Link an air cylinder's rod to a block of six needles beneath it.

Datum: where the rod's axis crosses the plane of the block's outer face. The rod's end is 6.5 mm outward of it, 5.57 mm across with two side flats 5 mm apart and 1.3 mm long, and has an M3 thread inside, from 8 to 15 mm deep. Its screw clamps with 3 kN.

The 29 mm wide block has an M3 thread, 10 mm deep, 15 mm below the datum and 2 mm dowels 8 mm to each side of it, 3 mm proud. Your part keeps in the needle heads, 2.8 mm across, flush in rows 11.6 and 17.6 mm below the datum. Both screws are M3 x 16 with 7 mm washers.

The cylinder's end comes 0.5 mm past the block's face; its belly reaches 9.7 mm below the axis. The needles' force is up to 104 N, centred 14.6 mm below the axis. Make 1,000 a year.

The small rod end decides the material. The clamp puts 3,000 N on about 14 mm², or 210 MPa, and the needles' 1.5 N m adds about 105 MPa at one edge. That would mark 6061, so I mill the yoke from 7075 and anodise it.

The foot on the block is 11 mm thick and stops 11 mm below the rod's axis. That clears the cylinder's belly by 1.3 mm, and its flat face still covers just over half of each upper needle head. The ear at the rod's end is 5.5 mm thick and stays 5 mm from the cylinder's end.

A socket 1 mm deep and 5.1 mm wide takes the rod's flats and stops it turning. It is 7 mm long in the other direction, so the needles can settle the yoke's height before the screw is tightened. The socket's floor and the foot are finished in one setting to keep them parallel.

The part in CadQuery (millimetres):

```python
"""Yoke. z = 0 is the block's outer face and z runs outward; the brief's datum lies at y = 13."""

import math
import cadquery as cq

EDGE = 0.5  # chamfer on outside edges
MOUTH, SMALL_EDGE = 0.3, 0.2  # chamfers at holes and on small edges
DRILL_POINT = 140
M3_CLEAR = 3.4
DOWEL_SLIP, DOWEL_DRILL = 2.05, 1.9  # the reamed hole in which a dowel slides, and the drill before the reamer
DOWEL_REAMED, DOWEL_DRILLED = 3.4, 4  # depths
AXIS = 13  # y of the piston rod
WIDTH = 29
FLATS_AF = 5
CARRIER_UNDER = -8.5
BLOCK_SCREW = (0, -2)
BLOCK_DOWELS = [(-8, BLOCK_SCREW[1]), (8, BLOCK_SCREW[1])]
YOKE_T, EAR_T, FOOT_TOP, EAR_TOP, EAR_R, YOKE_EDGE = 11, 5.5, 2, 18.5, 9, 0.8
EAR_CHAMFER_FROM, CHAMFER_OFFSET = 6.5, 0.3  # the chamfer inside the ear runs out above the foot
SPOT_D, ROD_SPOT = 7.3, 3  # counterbores for screw and washer
BLOCK_SPOT = 4.5
KEY_W, KEY_L, KEY_R, KEY_DEPTH = FLATS_AF + 0.1, 7, 2, 1  # socket for the rod's flats; along its length the needles align the yoke
INNER = YOKE_T - EAR_T  # z of the ear's inner face


def point_length(d):
    return d / 2 / math.tan(math.radians(DRILL_POINT / 2))


def dowel_hole(d):
    """A hole up from z = 0, with a chamfer at its mouth and the drill's point at its end."""
    return (
        cq.Workplane("XZ")
        .polyline([
            (0, 0),
            (d / 2 + MOUTH, 0),
            (d / 2, MOUTH),
            (d / 2, DOWEL_REAMED),
            (DOWEL_DRILL / 2, DOWEL_REAMED),
            (DOWEL_DRILL / 2, DOWEL_DRILLED),
            (0, DOWEL_DRILLED + point_length(DOWEL_DRILL)),
        ])
        .close()
        .revolve(360, (0, 0, 0), (0, 1, 0))
    )


def yoke_plate(z, thickness):
    """The yoke's outline as a plate that stands on z."""
    return (
        cq.Workplane(origin=(0, CARRIER_UNDER, z))
        .box(WIDTH, EAR_TOP - CARRIER_UNDER, thickness, centered=(True, False, False))
        .edges("|Z and >Y").fillet(EAR_R)
        .edges("|Z and <Y").chamfer(EDGE)
    )


def ear_chamfer():
    """What the chamfer inside the ear takes away: a bevel round the ear that runs out in a cone at each end."""
    reach = YOKE_EDGE + CHAMFER_OFFSET
    kept = yoke_plate(INNER, EAR_T).faces("<Z").edges().chamfer(YOKE_EDGE)
    bevel = (
        cq.Workplane(origin=(0, EAR_CHAMFER_FROM, INNER))
        .box(2 * WIDTH, WIDTH, YOKE_EDGE, centered=(True, False, False))
        .cut(kept)
    )
    half_cone = cq.Workplane(
        obj=cq.Solid.makeCone(reach, 0, reach, angleDegrees=180)
    ).rotate((0, 0, 0), (0, 0, 1), 180)
    for side in (-1, 1):
        bevel = bevel.union(half_cone.translate((side * (WIDTH / 2 + CHAMFER_OFFSET), EAR_CHAMFER_FROM, INNER)))
    return bevel


yoke = (
    yoke_plate(0, YOKE_T)
    .faces(">Z").edges().chamfer(YOKE_EDGE)
    .cut(
        cq.Workplane(origin=(0, FOOT_TOP, 0))
        .box(2 * WIDTH, WIDTH, INNER, centered=(True, False, False))
    )
    .faces("<Z").edges().chamfer(EDGE)
    .cut(ear_chamfer())
)

# socket for the rod's flats
socket = (
    cq.Workplane(origin=(0, AXIS, INNER))
    .box(KEY_W, KEY_L, KEY_DEPTH, centered=(True, True, False))
    .edges("|Z").fillet(KEY_R)
)
around = KEY_L / 2 + SMALL_EDGE
yoke = (
    yoke.cut(socket)
    .edges(cq.selectors.BoxSelector(
        (-around, AXIS - around, INNER - 0.1),
        (around, AXIS + around, INNER + 0.1),
        boundingbox=True,
    ))
    .chamfer(SMALL_EDGE)
)

for at, depth in (((0, AXIS), ROD_SPOT), (BLOCK_SCREW, BLOCK_SPOT)):
    yoke = (
        yoke.faces(">Z").workplane(origin=(0, 0, 0))
        .pushPoints([at])
        .cboreHole(M3_CLEAR, SPOT_D, depth)
    )

for x, y in BLOCK_DOWELS:
    yoke = yoke.cut(dowel_hole(DOWEL_SLIP).translate((x, y, 0)))

result = yoke
```
